Under a grooming table hangs a wire basket for bottles and clippers. This part runs the length of its floor and ties the floor to the rim at both ends.

Take the rim's centreline as datum. The rim is 4.5 mm round wire, 642 mm long between the centrelines of its ends. The floor is made of thirty 2.3 mm round wires lying crosswise, with their axes 26 mm below the rim's. This part goes beneath them and is welded to each, then rises inside the rim's ends and is welded there too.

With 100 N in the basket, its share of the bending is about 0.6 N m at mid-span. Nothing may stick up above the rim to catch a hand. The welded basket is coated. Three per basket make 18,000 a year.

Each wire has 32 welds, so the section is chosen for welding. Flat wire 5 mm wide and 2.5 mm thick meets each round cross wire along a line, where round wire would touch only at a point. The edges are rounded to 0.5 mm.

Laid flat, the section modulus is 5.0 mm³ with the edges rounded, and 0.6 N m stresses it to about 120 MPa. The material is S355 wire.

The shape is a shallow U. The floor run lies 28.4 mm below the rim's centreline. That is 26 mm plus half of each wire, less 0.04 mm by which they sink together in the weld. The ends stand 635 mm apart at their centres, so that they touch the rim from inside in the same way.

They stop level with the top of the rim, so no cut end stands proud. The bends have a 6 mm radius on the centreline, about twice the thickness on the inside, and are made before welding.

The model, in CadQuery:

```python
"""Long wire."""

import cadquery as cq

RIM_L = 642
RIM_D = 4.5
BASKET_DEEP = 26
WIRE_R = 6
SET_DOWN = 0.04
CROSS_D = 2.3
LONG_W = 5
LONG_D = 2.5
LONG_EDGE = 0.5


def u_line(width, depth, radius, plane):
    """A wire that hangs from the rim at both ends."""
    return (
        cq.Workplane(plane)
        .moveTo(-width / 2, RIM_D / 2)
        .lineTo(-width / 2, -depth + radius)
        .tangentArcPoint((radius, -radius))
        .lineTo(width / 2 - radius, -depth)
        .tangentArcPoint((radius, radius))
        .lineTo(width / 2, RIM_D / 2)
        .wire()
    )


def welded(a, b):
    """From axis to axis of two crossing wires."""
    return (a + b) / 2 - SET_DOWN


width = RIM_L - 2 * welded(RIM_D, LONG_D)
path = u_line(width, BASKET_DEEP + welded(CROSS_D, LONG_D), WIRE_R, "XZ")
profile = cq.Sketch().rect(LONG_D, LONG_W).vertices().fillet(LONG_EDGE)

result = (
    cq.Workplane("XY", origin=(-width / 2, 0, RIM_D / 2))
    .placeSketch(profile)
    .sweep(path)
)
```
